On the front of an air valve, this bracket carries a hand lever on a 4 × 22 mm pin, 20 mm above the point where the lever's and the spool's axes meet. From that point, the valve's cover face lies 14.5 mm behind, with a centring ring of 23.06 mm diameter standing 1.5 mm out of it and tapped holes on a 22.5 mm square for M4 × 35 screws, which should enter 6 mm; an eye 18 mm across and 9 mm thick slides from 0 to 6 mm toward the cover; and the lever, with a 14 mm round boss at the pin and an 11 mm stem above, leans up to 17.5° away from the valve. The pin takes 800 N, a rubber bellows grips a 23 mm neck starting 15 mm up, with a bead 1.5 mm high at its root, the inside breathes through a 6 × 2 mm filter, and the width may not exceed 30 mm; 4,000 a year.

M4 × 35 screws entering 6 mm set the block's length at 29 mm. It is milled from 6061 bar, cross-drilled and anodised, and its 30 mm width uses the whole limit.

A 20 mm hole, drilled 26 mm deep from the cover side, gives the eye 1 mm all round. The drill's point reaches 29.6 mm, which would break through the front, so a 23 mm boss adds 5 mm there. The boss also clears the screw heads.

The neck is bored 15 mm, leaving 0.5 mm round the lever's boss and room for the leaning stem. Its 4 mm walls carry the pin, which is 22 mm long and so bears on about 3 mm of each: 800 N over two bearings of 4 × 3 mm is 33 MPa. Both walls are drilled at once, to stay in line. A 21.8 mm groove at the neck's root holds the bellows' bead.

A 23.1 mm recess, 1.7 mm deep, fits over the centring ring. The filter sits in the floor, with its vent underneath.

The model, in CadQuery:

```python
"""Bracket. The origin is where the lever's axis meets the spool's."""

from math import radians, tan
import cadquery as cq

DRILL_POINT = 140  # of all blind holes
BODY_W = 30
M4_CLEAR = 4.5
BRACKET_SCREWS = (22.5, 22.5)
FILTER_H = 2
FILTER_SEAT = 5.93
FILTER_DRILL = 5.8
FILTER_DEPTH = 2.5
VENT_D = 3
VENT_DEPTH = 5.5
BRACKET_L, BRACKET_W, BRACKET_H = 29, BODY_W, 30  # no wider than the body, so that the valve lies flat
BOSS_D, BOSS_L = 23, 5
EYE_ROOM_D, EYE_ROOM_DEPTH = 20, 26
NECK_D, NECK_H, NECK_BORE, NECK_CHAMFER = 23, 9, 15, 0.5
BEAD_D, BEAD_H = 21.8, 1.5  # groove for the bellows
REGISTER_D, REGISTER_DEPTH = 23.1, 1.7  # centres the bracket on the cover's centring ring
ARM = 20
PIN_SEAT = 4.03


def drilled(d, depth):
    """A blind hole with the drill's point, from z = 0 downward."""
    return (
        cq.Workplane("XZ")
        .polyline([(0, 0), (0, -depth - d / 2 / tan(radians(DRILL_POINT / 2))), (d / 2, -depth), (d / 2, 0)])
        .close()
        .revolve(360, (0, 0), (0, 1))
    )


def filter_seat():
    """A reamed seat for a breather disc, and the vent behind it, from z = 0 downward."""
    seat = drilled(FILTER_DRILL, FILTER_DEPTH)
    for d, depth in ((FILTER_SEAT, FILTER_H), (VENT_D, VENT_DEPTH)):
        seat = seat.union(cq.Workplane("XY").circle(d / 2).extrude(-depth))
    return seat


bracket = cq.Workplane("XY").box(BRACKET_L, BRACKET_W, BRACKET_H)
boss = cq.Workplane("YZ", origin=(-BRACKET_L / 2, 0, 0)).circle(BOSS_D / 2).extrude(-BOSS_L)

# Neck with a groove for the bellows
bead = cq.Workplane("XY", origin=(0, 0, BRACKET_H / 2)).circle(BEAD_D / 2).extrude(BEAD_H)
neck = (
    cq.Workplane("XY", origin=(0, 0, BRACKET_H / 2 + BEAD_H))
    .circle(NECK_D / 2)
    .extrude(NECK_H - BEAD_H)
    .faces(">Z")
    .edges()
    .chamfer(NECK_CHAMFER)
)
bracket = bracket.union(boss).union(bead).union(neck)
bracket = bracket.cut(cq.Workplane("XY").circle(NECK_BORE / 2).extrude(BRACKET_H / 2 + NECK_H))
bracket = bracket.cut(
    cq.Workplane("XZ", origin=(0, 0, ARM)).circle(PIN_SEAT / 2).extrude(BRACKET_W, both=True)
)

# Room for the eye, register and screw holes, from the face on the cover
eye_room = (
    drilled(EYE_ROOM_D, EYE_ROOM_DEPTH)
    .rotate((0, 0, 0), (0, 1, 0), 90)
    .translate((BRACKET_L / 2, 0, 0))
)
register = cq.Workplane("YZ", origin=(BRACKET_L / 2, 0, 0)).circle(REGISTER_D / 2).extrude(-REGISTER_DEPTH)
screws = (
    cq.Workplane("YZ")
    .rarray(*BRACKET_SCREWS, 2, 2)
    .circle(M4_CLEAR / 2)
    .extrude(BRACKET_L, both=True)
)
bracket = bracket.cut(eye_room).cut(register).cut(screws)

# The front room breathes through a filter in the floor
bracket = bracket.cut(filter_seat().translate((0, 0, -EYE_ROOM_D / 2)))
bracket = bracket.cut(
    cq.Workplane("XY", origin=(0, 0, -EYE_ROOM_D / 2)).circle(FILTER_SEAT / 2).extrude(FILTER_H)
)

result = bracket
```
